A 29 kg electric motor is hung from a hoist by two of these, one at each end of its 190 mm square body, with a two-leg sling up to 45° from the vertical; either one must also bear the whole motor alone. At each end an M8 corner screw with a 13 mm head stands 19 mm below the body's top edge and 19 mm in from its side, and no other hole is free. Beside and below the screw there is room for 12.5 mm from its centre. The sling's shackle has a 13 mm pin and must pass above the top edge. The motor works in damp, dusty rooms, and 4,000 pieces are needed a year.

The only hold is the M8 screw, so the lug is a flat bar clamped under its head, with a 9 mm hole there and a 16 mm eye 40 mm above. The eye then begins 32 mm from the screw, 13 mm clear of the body's edge.

It is laser-cut from 4.76 mm S235, 24 mm wide to fit beside the screw, with full round ends, then tumbled so that no edge cuts a sling, and zinc-plated against damp.

With the whole 285 N on one lug, the two 4 mm sides of the eye carry 285 / (8 x 4.76) = 7.5 MPa. Hung by one lug, the motor also tilts and pulls it askew. Even with all 285 N square to the flat, bending beside the screw's head, 33.5 mm below the eye's centre, is 9.5 N m, or 105 MPa on the 24 x 4.76 mm section. S235 yields at 235 MPa, so both are covered.

The part in CadQuery (millimetres):

```python
"""Lifting lug."""

import cadquery as cq

CLEARANCE = {3: 3.4, 4: 4.5, 5: 5.5, 6: 6.6, 8: 9}
LUG_W, LUG_CENTRES, LUG_EYE, LUG_PLATE = 24, 40, 16, 4.76

lug = (
    cq.Workplane("XY")
    .center(0, LUG_CENTRES / 2)
    .slot2D(LUG_CENTRES + LUG_W, LUG_W, 90)
    .center(0, -LUG_CENTRES / 2)
    .circle(CLEARANCE[8] / 2)
    .center(0, LUG_CENTRES)
    .circle(LUG_EYE / 2)
    .extrude(LUG_PLATE)
)

result = lug
```
